Design the leg of a 4-inch spring divider; two of these, one turned over, face each other across the centre line. We need 8,000 a year. Take x from the pivot centre towards the point and y outward from the centre line.

- **Pivot:** a loose hardened spool at the origin, 5.45 mm across its waist, with 7.4 mm flanges 2.62 mm apart. It presses on the leg with up to 75 N.
- **Spring:** a 0.635 mm strip whose end has a slot 2.63 mm wide and 1.5 mm deep, straddling the leg. The slot's floor bears at x -1.5, y 5.25 with 47 N inward. When shut, the strip leaves the leg at 126° from +x; it rocks about 48° as the leg opens.
- **Post:** a 3.45 mm swivel pin at x 23.5, y 4.6, under a 6.2 mm body.

The point is at x 101.6, scribes steel and takes a 15 N press. The points touch when shut. The legs must stop each other at 36° a side.

The point must scribe steel and the seat must not wear, so I use O1 tool steel, blanked, oil-hardened to 54 HRC and ground on both faces to 2.6 mm. That leaves 0.02 mm between the flanges.

The 5.5 mm seat is relieved in the middle to two lands, which sit on the waist like a vee. The load swings from 90° to 54° in the leg as it opens, so the relief is centred at 72° and both lands stay loaded.

The notch has a floor of 0.5 mm radius and walls 55° apart, enough for the strip's 48°. Behind it a horn carries a bevel aimed at the pivot centre at 36°, so two legs meet there face to face.

A width of 7.75 mm leaves about 2 mm beside the post's 3.5 mm hole. From x 42 the outer edge tapers at 6° to a conical point, whose end is ground to four facets. The tip lies in the inner edge, so that two legs touch there first.

The part in FreeCAD (millimetres):

```python
"""Leg."""

import FreeCAD as App
import Part
from FreeCAD import Vector
from math import cos, radians, sin, sqrt, tan

LEG_L, LEG_T, EDGE_R = 101.6, 2.6, 0.6  # thick enough for a grinding wheel of 2.5 to enter the bow's forks
INNER_Y, OUTER_Y = 0.55, 8.3
TAPER_X, TAPER_ANGLE, TAPER_R = 42, 6, 200
POINT_ANGLE, POINT_LEAN, POINT_L, POINT_R = 11, 8, 10, 0.15  # the cone's half angle, and its axis against the inner edge
FACET_ANGLE = 14  # four facets take the end of the cone right out to a needle point
HORN_ANGLE, HORN_X, HORN_Y, HORN_R = 36, -8.5, 7.6, 1  # the bevels of the two horns meet at full opening
NOTCH_R, NOTCH_WALLS = 0.5, (74, 129)  # a socket for the bow's end; angles from +x
POST_X, POST_Y = 23.5, 4.6
SEAT_D, POST_HOLE = 5.5, 3.5
RELIEF_D, RELIEF_OFF, RELIEF_ANGLE = 4.5, 0.9, 72  # leaves the seat two lands, a vee in which the bow's force squares the leg on the spool
LIP_ANGLE = 2  # the seat reaches round to here, and keeps the spool in if the legs are pulled past the horns' stop
FLANGE_D = 7.4
BOW_X, BOW_R, BOW_T = -9.9, 9.9, 0.635  # centre, mean radius, strip of 0.025 inch
RING_END, END_L = 36, 2.2  # from this angle about its centre each end runs on straight
FORK_L = 1.5


def polar(length, angle):
    return Vector(length * cos(radians(angle)), length * sin(radians(angle)), 0)


def at_y(start, angle, y):
    """Where the line from start at that angle reaches y."""
    return start + polar((y - start.y) / sin(radians(angle)), angle)


FORK_FLOOR = polar(BOW_R, RING_END) + polar(END_L - FORK_L, RING_END - 90)  # from the bow's centre
NOTCH = Vector(BOW_X, 0, 0) + FORK_FLOOR + polar(sqrt(NOTCH_R**2 - BOW_T**2 / 4), RING_END + 90)  # both corners of the floor bear in it
NOTCH_FRONT = NOTCH + polar(NOTCH_R, NOTCH_WALLS[0] - 90)
NOTCH_BACK = NOTCH + polar(NOTCH_R, NOTCH_WALLS[1] + 90)
NOTCH_FLOOR = NOTCH + polar(NOTCH_R, sum(NOTCH_WALLS) / 2 + 180)
SHOULDER = at_y(NOTCH_FRONT, NOTCH_WALLS[0], OUTER_Y)
HORN_ROOT = at_y(NOTCH_BACK, NOTCH_WALLS[1], HORN_Y)
HORN_TIP = Vector(HORN_X, -HORN_X * tan(radians(HORN_ANGLE)), 0)
HORN_TOP = at_y(HORN_TIP, 90 - HORN_ANGLE, HORN_Y)
HEEL, LIP, LIP_ROOT = polar(SEAT_D / 2, 180 - HORN_ANGLE), polar(SEAT_D / 2, LIP_ANGLE), Vector(FLANGE_D / 2, INNER_Y, 0)
SEAT_TOP = polar(SEAT_D / 2, (LIP_ANGLE + 180 - HORN_ANGLE) / 2)
RELIEF = polar(RELIEF_OFF, RELIEF_ANGLE)
TAPER_START = Vector(TAPER_X, OUTER_Y, 0)
TAPER_END = Vector(LEG_L, OUTER_Y - (LEG_L - TAPER_X) * tan(radians(TAPER_ANGLE)), 0)
POINT_AXIS = polar(1, 180 - POINT_LEAN)
POINT = App.Placement(
    Vector(LEG_L, INNER_Y, 0),
    App.Rotation(Vector(0, 0, 1), polar(1, 90 - POINT_LEAN), POINT_AXIS, "ZXY"),
)  # z runs back up the cone


def upright_edges(shape):
    return [edge for edge in shape.Edges if edge.BoundBox.ZLength > LEG_T / 2]


outer = Part.makePolygon(
    [NOTCH_FRONT, SHOULDER, TAPER_START, TAPER_END, Vector(LEG_L, INNER_Y, 0), LIP_ROOT, LIP]
)
seat = Part.Arc(LIP, SEAT_TOP, HEEL).toShape()
horn = Part.makePolygon([HEEL, HORN_TIP, HORN_TOP, HORN_ROOT, NOTCH_BACK])
notch = Part.Arc(NOTCH_BACK, NOTCH_FLOOR, NOTCH_FRONT).toShape()
profile = Part.Face(Part.Wire(outer.Edges + [seat] + horn.Edges + [notch]))
leg = profile.translated(Vector(0, 0, -LEG_T / 2)).extrude(Vector(0, 0, LEG_T))

taper_edge = min(upright_edges(leg), key=lambda edge: (edge.CenterOfMass - TAPER_START).Length)
leg = leg.makeFillet(TAPER_R, [taper_edge])
horn_edges = sorted(upright_edges(leg), key=lambda edge: edge.CenterOfMass.x)[:3]
leg = leg.makeFillet(HORN_R, horn_edges)
leg = leg.makeFillet(EDGE_R, [edge for edge in leg.Edges if edge.Length > POINT_L])

leg = leg.cut(Part.makeCylinder(POST_HOLE / 2, 2 * LEG_T, Vector(POST_X, POST_Y, -LEG_T)))
leg = leg.cut(Part.makeCylinder(RELIEF_D / 2, 2 * LEG_T, Vector(RELIEF.x, RELIEF.y, -LEG_T)))

cone = Part.makeCone(
    POINT_R, POINT_R + POINT_L * tan(radians(POINT_ANGLE)), POINT_L, POINT.Base, POINT_AXIS
)
around = Part.makeCylinder(POINT_L, 2 * POINT_L, POINT.Base - POINT_AXIS * POINT_L, POINT_AXIS)
leg = leg.cut(around.cut(cone))

facet = Part.makeBox(LEG_T, LEG_T, POINT_L, Vector(0, -LEG_T / 2, -POINT_L / 2))
for turn in range(45, 360, 90):
    facet.Placement = (
        POINT
        * App.Placement(Vector(0, 0, 0), App.Rotation(Vector(0, 0, 1), turn))
        * App.Placement(Vector(0, 0, 0), App.Rotation(Vector(0, 1, 0), FACET_ANGLE))
    )
    leg = leg.cut(facet)

result = leg.removeSplitter()
Part.show(result)
```
